A rod that holds a shuttle's rear axle sideways has a rubber bush at each end, on an M14 bolt. One end of each bolt is held in a square tube, on the frame or on the axle. This part holds the other end, so that the bolt is not left as a cantilever.

Measured from the bolt's axis:
- The bush is 56 mm long, in a sleeve of 45 mm diameter. The part lies flat against the bush's free end.
- A spacer block, 50 mm square box, ends in that same plane, centred 56 mm from the axis. The part is carried by it.
- The bolt head or nut, 21 mm across flats, bears on the outside.
- Rod load 7.85 kN, shared by both bolt supports; at one end of the rod it acts square to the line from bolt to block.
- Wet, salty, shaken.
- 200 a year.

Half the rod's load, 3.9 kN, arrives here, and in the worse position it bends the part in its own plane. Bush and block end level, so a flat plate fits both without a joggle.

It is laser-cut from 8 mm S355, 110 mm long. It is 44 mm wide at the bolt end and widens to 64 mm over the block, which leaves a 7 mm ledge round the block's sides and far edge for a fillet weld. At the block's near edge the moment is 3.9 kN × 31 mm = 122 N m; on 64 × 8 mm that is 22 MPa. The bolt bears on its hole at 3,900 / (14 × 8) = 35 MPa.

The hole is 14.5 mm, so the bolt still passes after welding. Corners are rounded by 6 mm, and the cheek is painted together with the tube and block that carry it.

CAD program (CadQuery, mm):

```python
"""Clevis cheek."""

import cadquery as cq

SADDLE_T = 8
CLEVIS_REACH = 56

half = [(-22, 22), (CLEVIS_REACH - 30, 32), (CLEVIS_REACH + 32, 32)]

result = (
    cq.Workplane("XY")
    .polyline(half + [(x, -y) for x, y in half[::-1]])
    .close()
    .extrude(SADDLE_T)
    .edges("|Z")
    .fillet(6)
    .faces(">Z")
    .workplane(origin=(0, 0, 0))
    .hole(14.5)
)
```
